Once the coils are in, something must close each stator slot so that no wire can creep out and touch the rotor.

Radii are from the motor's axis. The stator bore is at 40 mm and the rotor's surface at 39.7. The slot's mouth is 2.4 mm wide from 40 to 41 mm; behind it the slot widens to 3.9 mm, with sides that open by 5 degrees each. A film liner 0.25 mm thick covers both sides from radius 41 outward, but not the mouth. The core is 110 mm long, and the liner stands out 3 mm at each end.

The part goes in lengthwise with the coils and is varnished in place. It sees 220 V to earth and 120 °C. Make it take little room from the copper. There are 36 in a motor, and we build 50,000 motors a year.

A solid strip would close the slot, but it would cost copper room and leave a path past its edges to the steel. A thin U of polyester film does better. It is 0.25 mm thick, cut and folded from strip.

Its back is bowed towards the rotor. The bow enters the 2.4 mm mouth and ends at radius 40.56, which leaves 0.56 mm to the bore and 0.86 mm to the rotor. Behind the mouth the U is 3.6 mm wide, so the slot's lips hold it in.

The legs run out to radius 45 and lie inside the liner's legs. That gives nearly 3 mm of straight overlap on each side, so a wire meets film wherever it moves. The varnish later bonds the two films.

At 116 mm it is as long as the liner, so the closed tube of film continues past both ends of the core.

CAD program (CadQuery, mm):

```python
"""Slot wedge. A U of the liner's film: its back shuts the slot's mouth, and its legs lap inside the liner's."""

from math import copysign, cos, radians, sin, tan
import cadquery as cq

CORE_L = 110
SLOTS = 36
TOOTH_W = 3.3
LINER_T, LINER_OVER, WEDGE_ROUND_AT, WEDGE_END = 0.25, 3, 42.35, 45
SLOT_ANGLE = radians(180 / SLOTS)


def slot(inset, start, round_at):
    """A stator slot along +x, between parallel teeth, drawn in by inset: square at start, round at the other end."""
    r = round_at * sin(SLOT_ANGLE) - TOOTH_W / 2 - inset
    side = (round_at - r * sin(SLOT_ANGLE), r * cos(SLOT_ANGLE))
    half = side[1] - (side[0] - start) * tan(SLOT_ANGLE)
    return (
        cq.Workplane("XY")
        .moveTo(*side)
        .lineTo(start, half)
        .lineTo(start, -half)
        .lineTo(side[0], -side[1])
        .threePointArc((round_at + copysign(r, round_at - start), 0), side)
        .close()
    )


length = CORE_L + 2 * LINER_OVER
wedge = (
    slot(LINER_T, WEDGE_END, WEDGE_ROUND_AT)
    .extrude(length)
    .cut(slot(2 * LINER_T, WEDGE_END + 1, WEDGE_ROUND_AT).extrude(length))
)

result = wedge
```
